This shell closes the inner half of a robot's track pod. One design must serve both sides, turned half round. Datum: floor, robot's middle, halfway between the wheels; x outward, y lengthwise.

The torso's flat side is at x 50; a recess in it, 5 across and 0.6 deep, lies at y 0, z 63.5. The track frame's two 8.2 mm feet press toward it, ending at x 52.4, at y ±24, z 57; 5.3 spigots continue through. A 25 mm motor passes at y 21.2, z 36.5, a third mounting foot at y -14, z 36, and a 9 x 5 plug at y 13.5, z 57.

The belt runs from x 59 to 102, with 0.6 side play, at radius 25 round axles at y ±38, z 25. The outer shell meets yours at x 81; inside its edge a rebate, 1.1 under the surface, runs to x 83.75. A top cover fills x 63.5 to 99 above z 65; its flange reaches 2.5 further, ends at y ±42 and bears its sprue's mark on the inner edge, at y 0.

The styled pod surface is given. Household knocks; 60,000 a year.

As a visible cover it is moulded in white ABS, with a 2.4 mm wall that fits exactly between the torso and the frame's feet. The pod's own screws therefore clamp it, and it needs none itself.

To serve both sides, every opening is repeated front and back. One slot, 68 long and 26 high, passes the motor on either hand and the third foot too. There are two holes of 5.6 for the spigots and two windows for the plug.

At the seam a lip reaches under the outer shell's edge and lines up the two surfaces. Four ledges and a rebate carry the top cover's flange flush.

Below, a notch lets the belt out. Behind its corners the wall is hollowed to radius 27, so the running belt clears it by 2, or 1.4 with its side play taken up. The shell is drawn sideways without slides, and the sprue's mark, at y 0, z 63.5, hides in the torso's recess, so the wall still lies flat.

CAD program (CadQuery, mm):

```python
"""Pod inner shell."""

import math
import cadquery as cq

POD_FRONT = ((-25, 9), (-50, 9), (-65, 11), (-70.5, 25), (-71, 45), (-70, 63), (-62, 77), (-47, 83.5), (-20, 84.5))
POD_OUTLINE = (*POD_FRONT, *((-y, z) for y, z in POD_FRONT[::-1]))
POD_ROWS = tuple((x, -half, half, z0, z1, POD_OUTLINE) for x, half, z0, z1 in (
    (50, 50, 24, 67), (50.1, 57, 17, 73), (51.3, 65, 10.5, 79.5), (58, 69.3, 9.4, 82.2), (69, 70.8, 9, 83.2), (81, 71.4, 8.5, 83.8), (93, 70.8, 9.2, 82.8),
    (103, 69.6, 9.8, 80.3), (110.5, 66, 13.5, 76), (114, 58, 22, 69), (115.7, 42, 30, 60), (116.2, 22, 38, 52)))


def net(rows):
    """Closely spaced sections on a smooth curve that the rows steer."""
    keys = []
    for x, y0, y1, z0, z1, outline in rows:
        ys, zs = zip(*outline)
        keys.append([cq.Vector(x, y0 + (y - min(ys)) * (y1 - y0) / (max(ys) - min(ys)), z0 + (z - min(zs)) * (z1 - z0) / (max(zs) - min(zs))) for y, z in outline])
    keys = [[a * 2 - b for a, b in zip(*keys[:2])], *keys, [b * 2 - a for a, b in zip(*keys[-2:])]]
    fine = []
    for k in range(len(keys) - 3):
        for t in (i / 24 for i in range(24 + (k == len(keys) - 4))):
            share = ((1 - t) ** 3, 3 * t**3 - 6 * t**2 + 4, -3 * t**3 + 3 * t**2 + 3 * t + 1, t**3)
            fine.append([sum((p * (s / 6) for p, s in zip(four, share)), cq.Vector()) for four in zip(*keys[k:k + 4])])
    return fine


def smooth_loop(poles):
    """The closed, uniform cubic B-spline that the poles steer."""
    n = len(poles)
    knots = [(poles[i] + poles[(i + 1) % n] * 4 + poles[(i + 2) % n]) * (1 / 6) for i in range(n)]
    tangent = (poles[2] - poles[0]) * 0.5
    edge = cq.Edge.makeSpline([*knots, knots[0]], tangents=[tangent, tangent], parameters=[float(i) for i in range(n + 1)], scale=False)
    return cq.Wire.assembleEdges([edge])


def section(fine, k, depth):
    """The k-th section of a net, so far under the skin."""
    row, points = fine[k], []
    for j, p in enumerate(row):
        if k in (0, len(fine) - 1):  # a flat end
            points.append(p - cq.Vector(depth if k else -depth, 0, 0))
            continue
        before, after = (p - row[j - 1]).normalized(), (row[(j + 1) % len(row)] - p).normalized()
        out = (fine[k + 1][j] - fine[k - 1][j]).cross(before + after).normalized()
        mitre = 2 / (before + after).Length
        points.append(p - cq.Vector(out.x, out.y * mitre, out.z * mitre) * depth)
    return smooth_loop(points)


POD_NET = net(POD_ROWS)


def pod_skin(depth=0.0, step=4):
    """The solid inside the pod's skin, lofted through its sections; with depth, the skin that lies so far under it."""
    run = [0]
    for row, following in zip(POD_NET, POD_NET[1:]):
        run.append(run[-1] + sum((b - a).Length for a, b in zip(row, following)) / len(row))
    count = round(run[-1] / step)
    places = [max(k for k, r in enumerate(run) if r <= run[-1] * i / count + 1e-6) for i in range(count + 1)]
    return cq.Solid.makeLoft([section(POD_NET, k, depth) for k in places])


WALL = 2.4
DRAFT = 0.6
SEAM = 0.25  # gap between two covers
LAP = 2.5  # a panel's flange reaches so far under its neighbour
REBATE_DEPTH, FLANGE_DEPTH = 1.1, 1.25  # under the skin
WELL_D = 5.6
RAMP = 2.5  # leads a flange onto its ledge
SOCKET_SIZE = (9, 5)  # of the snap-in plugs and sockets
GATE_ROOM = 0.6  # in front of a neighbour's gate
FAR = 200  # beyond every skin
TRACK_X, BELT_WIDTH = 80.5, 43
WHEEL_Y, WHEEL_Z = 38, 25
DRIVE_MODULE = 0.8
PINION_TEETH = 15
WHEEL_TEETH = 36
MOTOR_Z = 36.5
MOTOR_Y = WHEEL_Y - math.sqrt((DRIVE_MODULE * (PINION_TEETH + WHEEL_TEETH) / 2) ** 2 - (MOTOR_Z - WHEEL_Z) ** 2)
MOTOR_D = 25
MOTOR_ROOM = MOTOR_D + 0.6
TRACK_SCREWS = ((-24, 57), (24, 57))
POD_SOCKET = (13.5, 57)
POD_SEAM = 81
BELT_GAP = 2  # from the fitted belt to the shells, behind the notch's corners
COVER_X0, COVER_X1, COVER_Z, COVER_LAP_Y = 63.5, 99, 65, 42
CORNER_R = 7  # of the belt's notch and the cover's opening
TORSO_X = 50


def box(x0=-FAR, x1=FAR, y0=-FAR, y1=FAR, z0=-FAR, z1=FAR):
    return cq.Workplane("XY", origin=(x0, y0, z0)).box(x1 - x0, y1 - y0, z1 - z0, centered=False)


def lean(length, degrees=DRAFT):
    return length * math.tan(math.radians(degrees))


def ledge(inner, x, y, tip, end):
    """A rib along X that carries a panel's flange, with a ramp beyond its tip. It stands under the top of the inner skin, at the foot of the rebate."""
    ray = cq.Edge.makeLine(cq.Vector(x, y, 50), cq.Vector(x, y, FAR)).intersect(inner)
    point = cq.Vector(x, y, max(v.Z for v in ray.Vertices()))
    normal = cq.Workplane(obj=inner).faces("%BSPLINE").val().normalAt(point)
    length = tip + RAMP - end
    grow = 2 * lean(length)
    rib = (
        cq.Workplane("YZ", origin=(end, 0, -0.1))
        .rect(1.2 + grow, 6.2 + grow)
        .extrude(length, taper=DRAFT)
    )
    ramp = (
        cq.Workplane("XZ")
        .polyline([(x, -0.05), (tip, -0.05), (tip + 2 * RAMP, -3), (tip + 2 * RAMP, 5), (x, 5)])
        .close()
        .extrude(3, both=True)
    )
    angle = math.degrees(math.atan(-normal.y / normal.z))
    return rib.cut(ramp).rotate((0, 0, 0), (1, 0, 0), angle).translate((0, point.y, point.z))


inner = pod_skin(WALL)
ledges = cq.Workplane(obj=cq.Compound.makeCompound(
    [ledge(inner, COVER_X0 - LAP - SEAM, y, COVER_X0, TORSO_X).val() for y in (-33, -11, 11, 33)]))

lip = cq.Workplane(obj=pod_skin(FLANGE_DEPTH)).intersect(box(POD_SEAM - 1, POD_SEAM + LAP))
shell = cq.Workplane(obj=pod_skin()).cut(box(x0=POD_SEAM - SEAM / 2)).union(lip)

# the room inside, with the rebate for the top cover's flange
cover_lap = box(COVER_X0 - LAP - SEAM, COVER_X1 + LAP + SEAM, -COVER_LAP_Y - SEAM, COVER_LAP_Y + SEAM, COVER_Z, FAR)
gate = box(COVER_X0 - LAP - GATE_ROOM, COVER_X0, -5, 5, COVER_Z, FAR)  # room for the top cover's gate
rebate = cq.Workplane(obj=pod_skin(REBATE_DEPTH)).intersect(cover_lap.union(gate))
room = cq.Workplane(obj=inner).union(rebate)
shell = shell.cut(room.cut(ledges))

# the belt's notch and the opening of the top cover
belt_notch = box(x0=56, x1=105, z0=-20, z1=21.5).edges("|Y").fillet(CORNER_R)
cover = (
    box(x0=COVER_X0 - SEAM, x1=COVER_X1 + SEAM, z0=COVER_Z - SEAM, z1=110 + SEAM)
    .edges("|Y")
    .fillet(CORNER_R + SEAM)
)
shell = shell.cut(belt_notch).cut(cover.cut(ledges))

# what the fitted belt sweeps round both wheels, with its gap
r, end = WHEEL_Z + BELT_GAP, BELT_WIDTH / 2 + BELT_GAP
belt_room = (
    cq.Workplane("XZ", origin=(TRACK_X, 0, WHEEL_Z))
    .polyline([(0, 0), (0, r + lean(end)), (-end, r), (-end, 0)])
    .close()
    .revolve(360, (0, 0, 0), (1, 0, 0))
    .edges("<X")
    .fillet(BELT_GAP)
)
for y in (-WHEEL_Y, WHEEL_Y):
    shell = shell.cut(belt_room.translate((0, y, 0)))

inside, half = TORSO_X + 2 * WALL, MOTOR_ROOM / 2 + 0.2
motor = (
    box(0, inside, -MOTOR_Y - half, MOTOR_Y + half, MOTOR_Z - half, MOTOR_Z + half)
    .edges("|X")
    .fillet(half - 0.4)
)  # motor and third foot pass on either side
wells = cq.Workplane("YZ").pushPoints(TRACK_SCREWS).circle(WELL_D / 2).extrude(inside)
sockets = (
    cq.Workplane("YZ")
    .pushPoints([(k * POD_SOCKET[0], POD_SOCKET[1]) for k in (-1, 1)])
    .rect(SOCKET_SIZE[0] + 0.8, SOCKET_SIZE[1] + 0.8)
    .extrude(inside)
)
result = shell.cut(motor).cut(wells).cut(sockets)
```
